A service lid for the tail of a servo motor. It is opened to change a battery, often years after the last time, and must seal again afterwards.

- Closes a 76 mm bore, 6 mm deep, in a cover whose end face is flat out to about 103 mm
- Four M3 threads in that face, 6 mm deep, on radius 43.5 at 90° steps
- An O-ring of 1.5 mm cord seals in the bore
- Must come off with ordinary tools, though the seal sticks
- Adds no more than 10 mm to the motor's length
- Water jets and dust, about 100 °C; no load but the seal and handling
- 6,000 a year

A stuck seal and a short length are the two problems here. The lid is a disc 100 mm across and 6 thick, die cast in A380, with a turned spigot 5.5 mm high.

The O-ring sits in a groove round the spigot and seals against the bore. Its squeeze, 0.35 mm of the 1.5 mm cord, then does not depend on how tight the screws are. Inside, the disc is dished to a 3 mm wall, and the spigot becomes a ring that still has about 2 mm under the groove.

The screw heads are sunk 3 mm, so an 8 mm screw reaches 5 mm into the cover. Two notches, 8 mm wide and 1.5 deep, are cast into the joint face at the rim. A screwdriver lifts the lid there, outside the seal, so it cannot scratch the sealing bore.

CAD program (CadQuery, mm):

```python
"""Rear lid."""

from math import radians, tan
import cadquery as cq

STOCK = 0.5  # on the machined faces of die castings
DRAFT_IN = 3
LEAD = 0.5  # lead-in chamfer
PLAY = 0.04  # comes off a spigot
CLEAR = {3: 3.4, 4: 4.5, 6: 6.6}
GROOVE_DEPTH = 1.15
GROOVE_W = 2.2
COVER_OPENING = 76
REAR_LID_D, REAR_LID_T, REAR_LID_R = 100, 6, 2.5
REAR_LID_WALL, REAR_LID_SPIGOT, REAR_LID_SINK, REAR_LID_SEAT = 3, 5.5, 3, 6.5
REAR_LID_SCREW_R = 43.5
PRY_W, PRY_H, PRY_R, PRY_ANGLE = 8, 1.5, 44, 22.5  # two notches for a screwdriver, outside the seal


def lean(depth, angle):
    """How far a drafted wall moves over its depth."""
    return depth * tan(radians(angle))


def turned(points):
    """A round piece, through corners (r, z), revolved about z."""
    return cq.Workplane("XZ").polyline(points).close().revolve(360, (0, 0, 0), (0, 1, 0))


def band(inner, outer, z0, z1):
    """A plain ring between two diameters."""
    return turned([(inner / 2, z0), (outer / 2, z0), (outer / 2, z1), (inner / 2, z1)])


def spigot(d, root, tip):
    """The turned outline of a spigot, from its tip to its root."""
    r, way = (d - PLAY) / 2, 1 if tip > root else -1
    return [(r - LEAD, tip), (r, tip - way * LEAD), (r, root)]


def ring_groove(d, middle):
    """The O-ring groove in a spigot that enters a bore d."""
    return band(d - 2 * GROOVE_DEPTH, d + 1, middle - GROOVE_W / 2, middle + GROOVE_W / 2)


def beyond(path, z):
    """The ring between a turned outline and the level z: what the tool takes away."""
    return turned([*path, (path[-1][0], z), (path[0][0], z)])


REAR_LID_FACE = [(COVER_OPENING / 2 - 4.5, REAR_LID_SPIGOT), *spigot(COVER_OPENING, 0, REAR_LID_SPIGOT), (REAR_LID_D / 2 + 1, 0)]


def pry_notches():
    """Cast into the joint face of the rear lid, at its rim."""
    length = REAR_LID_D / 2 - PRY_R + 3
    notch = (
        cq.Workplane("XY", origin=(PRY_R + length / 2, 0, -PRY_H))
        .placeSketch(cq.Sketch().rect(length, PRY_W).vertices().fillet(1.5))
        .extrude(PRY_H + STOCK, taper=-2 * DRAFT_IN)
        .rotate((0, 0, 0), (0, 0, 1), PRY_ANGLE)
    )
    return notch.union(notch.rotate((0, 0, 0), (0, 0, 1), 180))


def rear_lid_casting():
    top, dish = REAR_LID_SPIGOT + STOCK, COVER_OPENING / 2 - REAR_LID_WALL - 0.3
    floor = REAR_LID_WALL - REAR_LID_T
    return (
        turned([
            (0, -REAR_LID_T),
            (REAR_LID_D / 2 - lean(REAR_LID_T, 2), -REAR_LID_T),
            (REAR_LID_D / 2, STOCK),
            (COVER_OPENING / 2 + STOCK + 0.15, STOCK),
            (COVER_OPENING / 2 + STOCK, top),
            (dish, top),
            (dish - 0.5, floor),
            (0, floor),
        ])
        .edges(cq.selectors.NearestToPointSelector((0, 0, floor)))
        .fillet(1.5)
        .edges("<Z")
        .fillet(REAR_LID_R)
        .cut(pry_notches())
    )


lid = (
    rear_lid_casting()
    .cut(beyond(REAR_LID_FACE, REAR_LID_SPIGOT + 2))
    .cut(ring_groove(COVER_OPENING, REAR_LID_SPIGOT / 2))
    .faces("<Z")
    .workplane(origin=(0, 0, -REAR_LID_T))
    .polarArray(REAR_LID_SCREW_R, 0, 360, 4)
    .cboreHole(CLEAR[3], REAR_LID_SEAT, REAR_LID_SINK)
)

result = lid
```
